A suction fan hums inside its plastic hood, and blown air leaks out where its neck passes through the roof. One piece should cure both.

The fan's top is a flat disc, 106 mm across with a 3 mm rounded edge; take it as z 0. From its centre a neck of 37 mm rises through a 39 mm hole in the hood. The hood's roof is at z 7.5 inside, and its bore there is about 114 mm with a 3.5 mm corner radius. The fan is screwed down from below, and the hood is then lowered over it and screwed down too. The air outlets are in the fan's side, below z 0, and must stay open.

The fan weighs about 1.1 kg and turns at 18,000 rpm. The air is warm and damp. One for each robot, 2,000 a year.

The space is a flat gap between two parallel faces, so a plain foam ring fills it. It is cut from sheet on a steel-rule die, and no mould is needed. The sheet must be a soft closed-cell foam, such as EPDM: open cells would let the blown air through and soak up its damp.

The ring is 10 mm thick in a gap of 7.5 mm. Lowering the hood squeezes it by a quarter, and that keeps it in touch with both faces. It then steadies the fan's top against the roof, damps the roof itself, and closes the way to the 1 mm slot round the neck.

The bore is 37 mm, the size of the neck, so the ring centres itself. The outside is 106 mm, like the fan's disc. It covers the whole top, stays clear of the hood's rounded corner, and doesn't hang over the outlets. It is glued to the fan so that it can't shift while the hood comes down. How much noise it takes away is to be tested.

The model, in build123d:

```python
"""Fan foam. A ring that damps the fan inside its hood."""

import math
from build123d import *

CUT = Mode.SUBTRACT
Z = Vector(0, 0, 1)
HOSE_OD = 37


def rods(places, way, d, length, mode=Mode.ADD, draft=0):
    """Round bosses or holes from each place along way; with draft they narrow toward their far end."""
    tip = d / 2 - length * math.tan(math.radians(draft))
    planes = [Plane(Vector(p), z_dir=way) for p in places]
    add([Solid.make_cone(d / 2, tip, length, p) if draft else Solid.make_cylinder(d / 2, length, p) for p in planes], mode=mode)


HOOD_D = 122
FAN_FOAM = (HOSE_OD, HOOD_D - 16, 10)


def foam_ring(bore, outside, thickness):
    with BuildPart() as ring:
        rods([(0, 0, 0)], Z, outside, thickness)
        rods([(0, 0, 0)], Z, bore, thickness, CUT)
    return ring.part


result = foam_ring(*FAN_FOAM)
```
